- Job: the top member of a guard hoop that keeps overhead structure off a sonar on an underwater vehicle.
- Datum: the midpoint between the hoop's two upper corners.
- Legs: two round tubes, 45 mm outside and 37 mm inside. Their axes end 335 mm to each side of the datum and run down and outward, 24° from vertical. They are open at the top and have a 6 mm drain hole near the foot.
- Stay: a 40 mm round tube shaped to fit against this part. Its axis meets the line between the corners 120 mm to starboard and runs down and aft, 42.8° from vertical.
- Sonar: its top is 56 mm below the datum and 85 mm ahead.
- Load: 2.2 kN fore and aft from a snagged line, anywhere along the part.
- Legs and stay are 6061 aluminium. The hoop is never taken apart.
- Sea water to 914 m; 12 a year.

A snagged line bends this bar most at mid-span. Taken as simply supported, without help from the stay, it sees 2,200 N × 670 mm / 4 = 369 N m. A 45 × 4 mm tube has a section modulus of 4,857 mm³, so the stress is 76 MPa, against 240 for 6061-T6 away from the welds. With the load at the stay's weld, the stress there is about 66 MPa, below the 100 or so at which welded 6061 yields.

The same section as the legs lets the corners meet wall to wall. Each end is sawn 33° off square, half of 90 - 24, which makes the tube 699 mm long on top and 641 mm below. It is then welded to the legs and stay. Sawing needs no tooling, and a bend would not give these sharp corners.

The bar has no drain hole. Its open ends join the legs' bores, through which the sea comes in and drains. Trapped air is squeezed to the sea's pressure, so the wall is not crushed. Its underside clears the sonar by 33 mm.

CAD program (CadQuery, mm):

```python
"""Hoop bar. The hoop's starboard upper corner is at the origin; the bar runs to port along Z, and X is up. The brief's datum is at z = HOOP_X."""

import math
import cadquery as cq

HOOP_D = 45
HOOP_WALL = 4
HOOP_X = 335
HOOP_LEAN = 24
HOOP_MITRE = (90 - HOOP_LEAN) / 2


def mitre(tube, d, length, start, end):
    """Cuts the ends of a tube that lies along Z, at angles about Y."""
    low = d * math.tan(math.radians(start))
    high = d * math.tan(math.radians(end))
    envelope = (
        cq.Workplane("XZ")
        .polyline([(-d, -low), (d, low), (d, length + high), (-d, length - high)])
        .close()
        .extrude(d, both=True)
    )
    return tube.intersect(envelope)


def round_tube(d, wall, length, start=0, end=0):
    tube = (
        cq.Workplane("XY", origin=(0, 0, -d))
        .circle(d / 2)
        .circle(d / 2 - wall)
        .extrude(length + 2 * d)
    )
    return mitre(tube, d, length, start, end)


result = round_tube(HOOP_D, HOOP_WALL, 2 * HOOP_X, -HOOP_MITRE, HOOP_MITRE)
```
